A 10 m long rail cart has an edge beam along each side. This part is the upright between the beam's two flanges. Twelve are needed a year.

Datum: mid-length, lower edge.
- The flanges are 10,000 mm long and 495 mm apart.
- Cross members meet the inner face every 1,400 mm.
- A load of up to 740 kN can press on the top flange midway between two cross members.
- Lifting lugs join the outer face 2,800 mm each side of the middle.
- Emergency stop boxes sit on the outer face at ±4,770 mm and track sensors at ±4,855 mm, all 420 mm up. Each has two M5 screws, 56 mm apart vertically, and a 7 mm cable entering at its centre.
- Near the corners the inner face cannot be reached once the cart stands on its wheels, so nuts cannot be held there.
- Indoors, dry.

The part needs shear strength and a good weld to its neighbours, so it is one flat S355 plate, 10,000 × 495 × 20 mm, profile-cut. If the whole 740 kN passes one section, the shear stress is 740,000 / (495 × 20) = 75 MPa.

The plate runs the full length of the flanges, which leaves room for the stop boxes and sensors close to the corners. Each fitting gets a 12 mm hole for its 7 mm cable and two M5 threads directly in the plate. At 20 mm there is more thread than an M5 screw can use, and no nut is needed behind.

All holes lie symmetrically about mid-length. The same plate, turned end for end, therefore serves both sides of the cart, with one cutting file and one drilling set-up.

The model, in CadQuery:

```python
"""Side web."""

import cadquery as cq

LENGTH = 10000
RAIL_TOP, CLEARANCE = 25, 40
BOTTOM_T = 20
WEB_H = 495
BOTTOM_Z = RAIL_TOP + CLEARANCE
WEB_Z = BOTTOM_Z + BOTTOM_T
WEB_T = 20
STOP_Y, SENSOR_Y, CORNER_Z, STOP_SCREWS, SENSOR_SCREWS, LEAD_HOLE_D = 4770, 4855, 505, 56, 56, 12


def upright_pair(across):
    return [(0, -across / 2), (0, across / 2)]


def make_side_web():
    leads, screw_holes = [], []
    for y, screws in ((STOP_Y, STOP_SCREWS), (SENSOR_Y, SENSOR_SCREWS)):
        for x in (-y, y):
            leads.append((x, CORNER_Z - WEB_Z))
            screw_holes += [(x + dx, CORNER_Z - WEB_Z + dy) for dx, dy in upright_pair(screws)]
    return (
        cq.Workplane("XY")
        .box(LENGTH, WEB_H, WEB_T, centered=(True, False, False))
        .faces(">Z")
        .workplane(origin=(0, 0, 0))
        .pushPoints(leads)
        .hole(LEAD_HOLE_D)
        .pushPoints(screw_holes)
        .hole(5)
    )


result = make_side_web()
```
